A crystal furnace climbs as slowly as 0.05 mm/h, and any jerk spoils the crystal. This upright base carries the slide's rails and screw bearings. Heights are from its lower edge.

- Two size 15 rails, 438 mm long, start at 119 mm. They stand 92 mm apart between centres, with screws every 60 mm.
- The ball screw runs midway between them, 22 mm ahead of their seats.
- Two bearing plates, 20 mm thick, leave 440 mm between them, from 118 mm up. Each has M6 threads 80 mm apart in its rear edge.
- Below: a fork plate with M6 screws 80 mm apart, and two ribs, 118 mm apart, with M5 threads at 34 mm.
- Behind: a slotted rail, with nuts at 533 mm, 44 mm apart.
- Left edge: limit sensors at 152 and 525 mm.
- The opening in the wall is 136 mm wide.
- The ribs bring in up to 234 N m.
- 30 a year.

Smooth travel needs two parallel rails and two bearings in line with them, so one plate carries all four. It is 6061-T6, 132 x 578 mm and 20 mm thick without its ledges, milled and black anodised.

Each rail lies against a ledge 6 mm wide and 2 mm high. The ledges are 440 mm long, and their ends set the height of both bearing plates. Seats and ledges are finished in one set-up, so their alignment does not depend on reclamping.

The bearing plates and ribs are screwed on from behind, with sunk heads. The upper plate needs that, because the rail there lies flat against the back. The fork's screws enter the lower edge, where 20 mm of thickness leaves 7 mm on either side of an M6 thread.

At the ribs' sunk screw holes a section modulus of about 7,700 mm³ remains: 234,000 N mm / 7,700 mm³ = 30 N/mm².

The width leaves 2 mm free on each side in the wall's opening.

The model, in build123d:

```python
"""Lift bed."""

from build123d import *

RIGHT, LEFT, BACK, FRONT, UP, DOWN = (Vector(v) for v in ((1, 0, 0), (-1, 0, 0), (0, 1, 0), (0, -1, 0), (0, 0, 1), (0, 0, -1)))
CUT, SIDES = Mode.SUBTRACT, (-1, 1)
PROFILE = 60
SLOT_OFF = 15
MID_TOP = 930
CABINET_TOP = 1520
CABINET_Z = CABINET_TOP - PROFILE
BED_FACE = 22
BED_T = 20
BED_BACK = BED_FACE + BED_T
RAIL_W = 15
RAIL_PITCH = 60
RUNNER_STEEL = 19.7
LEDGE_W = 6
LEDGE_H = 2
LIFT_STROKE = 200
LIFT_X = 66
LIFT_RAIL_X = 46
LIFT_RAIL_L = 438
LIFT_FOOT = 1060
LIFT_HEAD = 1500
LIFT_PLATE_T = 20
LIFT_DROP = 25  # the furnace stands so far up its stroke, which then ends 25 or more from portal and fork (ISO 13854, fingers)
LIFT_ENDS = (-LIFT_DROP, LIFT_STROKE - LIFT_DROP)
LIFT_TRIP = (1, 2)
LIFT_RAIL_Z = LIFT_FOOT + 1
LIFT_BLOCKS = (1140, 1270)
END_SCREW_X = 40
FORK_T = 12
FORK_RIB_X = 59
FORK_RIB_TIE = 34
CLEAR = {3: 3.4, 4: 4.5, 5: 5.5, 6: 6.6}
PITCH = {3: 0.5, 4: 0.7, 5: 0.8, 6: 1, 8: 1.25, 12: 1.75}
CAP_HEAD = {3: (5.5, 3, 2.5), 4: (7, 4, 3), 5: (8.5, 5, 4), 6: (10, 6, 5)}


def at(origin, up=UP, x=None):
    """The place at origin whose z axis points along up."""
    return Location(Plane(origin, x_dir=x, z_dir=up))


def block(xs, ys, zs, mode=Mode.ADD):
    """A box between two values on each axis."""
    with Locations(tuple(sum(span) / 2 for span in (xs, ys, zs))):
        Box(*(abs(b - a) for a, b in (xs, ys, zs)), mode=mode)


def drill(d, points, way, depth):
    with Locations(*[at(p, way) for p in points]):
        Cylinder(d / 2, depth, align=(Align.CENTER, Align.CENTER, Align.MIN), mode=CUT)


def tap(d, points, way, depth):
    """Blind threads; the core hole runs three pitches further."""
    drill(d, points, way, depth)
    drill(d - PITCH[d], points, way, depth + 3 * PITCH[d])


def counterbore(thread, points, way, depth, sink):
    drill(CLEAR[thread], points, way, depth)
    drill(CAP_HEAD[thread][0] + 1, points, way, sink)


def rail_holes(length):
    count = int((length - 12) // RAIL_PITCH) + 1
    return [length / 2 + (k - (count - 1) / 2) * RAIL_PITCH for k in range(count)]


def bed(half, bottom, top, rail_x, rail_z, rail_l, way):
    """The plate behind the screw, from z = 0. The rails lie against two ledges, whose ends locate the bearing plates."""
    block((-half, half), (BED_FACE, BED_BACK), (0, top - bottom))
    edge = rail_x - RAIL_W / 2
    for s in SIDES:
        block((s * edge, s * (edge - LEDGE_W)), (BED_FACE - LEDGE_H, BED_FACE), (way[0] - bottom, way[1] - bottom))
    tap(4, [(s * rail_x, BED_FACE, rail_z + z - bottom) for s in SIDES for z in rail_holes(rail_l)], BACK, 9)


LIFT_LIMITS = [z + last + s * (RUNNER_STEEL + trip) for s, z, last, trip in zip(SIDES, LIFT_BLOCKS, LIFT_ENDS, LIFT_TRIP)]
SENSOR_Y = BED_FACE + 6
LIFT_BED_Z, LIFT_TOP = MID_TOP + FORK_T, LIFT_HEAD + LIFT_PLATE_T
LIFT_BED_SCREWS = [(s * 22, CABINET_Z + SLOT_OFF) for s in SIDES]

with BuildPart() as piece:
    bed(LIFT_X, LIFT_BED_Z, LIFT_TOP, LIFT_RAIL_X, LIFT_RAIL_Z, LIFT_RAIL_L, (LIFT_FOOT, LIFT_HEAD))
    counterbore(6, [(x, BED_FACE, z - LIFT_BED_Z) for x, z in LIFT_BED_SCREWS], BACK, BED_T, 7)
    counterbore(6, [(s * END_SCREW_X, BED_BACK, z - LIFT_PLATE_T / 2 - LIFT_BED_Z) for s in SIDES for z in (LIFT_FOOT, LIFT_TOP)], FRONT, BED_T, 7)
    counterbore(5, [(s * FORK_RIB_X, BED_BACK, FORK_RIB_TIE) for s in SIDES], FRONT, BED_T, 5)
    tap(6, [(s * END_SCREW_X, BED_FACE + BED_T / 2, 0) for s in SIDES], UP, 15)
    tap(4, [(-LIFT_X, SENSOR_Y + 2, z + s * 5 - LIFT_BED_Z) for z in LIFT_LIMITS for s in SIDES], RIGHT, 10)

result = piece.part
```
